We need a spacer to set how hard a front plate clamps the outer rings of two thrust bearings, a matched pair set back to back, in an aluminium housing. The plate's spigot ends in a flat ring from 63.5 to 67.4 mm across. Facing it, the front bearing's outer ring is flat from 62.6 to 67.0 mm; inside that lies its seal, which must not be touched. Both sit in a 68 mm bore.

The gap between them is 0.3 mm nominal, but comes out anywhere from 0.06 to 0.56 mm with machining tolerances. The fitter has to end up with the rings nipped by 0.04 mm. Forward thrust of up to 3,000 N passes through the spacer, at up to about 95 °C. One per actuator, 1,000 actuators a year.

Tolerances on four pieces can't be held to a 0.04 mm nip, so the fitter measures the gap and picks a ring 0.04 mm thicker. That makes this a flat ring cut by laser from 304 sheet: one cutting program serves every thickness from 0.1 to 0.6 mm. It's drawn 0.3 mm thick, which just fills the nominal gap; to nip there, the ring has to be 0.34 mm. Each ring is stoned flat, because a burr would use up the nip.

It measures 63.2 by 67.6 mm. The inside stays clear of the bearing's seal, and the outside leaves 0.2 mm all round in the 68 mm bore, so it drops in without catching. On the bearing it bears over about 390 mm², so 3,000 N gives under 8 MPa, which neither steel nor aluminium notices.

The part in build123d (millimetres):

```python
"""Bearing shim. Picked at assembly, from 0.1 to 0.6 thick, so that the spigot nips the outer rings by 0.04 and still holds them in a warm housing; the pair's preload is ground into its rings."""

from build123d import *

SHIM_T = 0.3
BEARING_SHIM = (63.2, 67.6)


def section(outline):
    """Half section of a round piece, to revolve about z."""
    with BuildSketch(Plane.XZ) as half:
        with BuildLine():
            Polyline(*[(d / 2, z) for d, z in outline], close=True)
        make_face()
    return half.sketch


def ring(inner, outer, low, high):
    return section([(inner, low), (outer, low), (outer, high), (inner, high)])


with BuildPart() as shim:
    revolve(ring(*BEARING_SHIM, 0, SHIM_T), Axis.Z)

result = shim.part
```
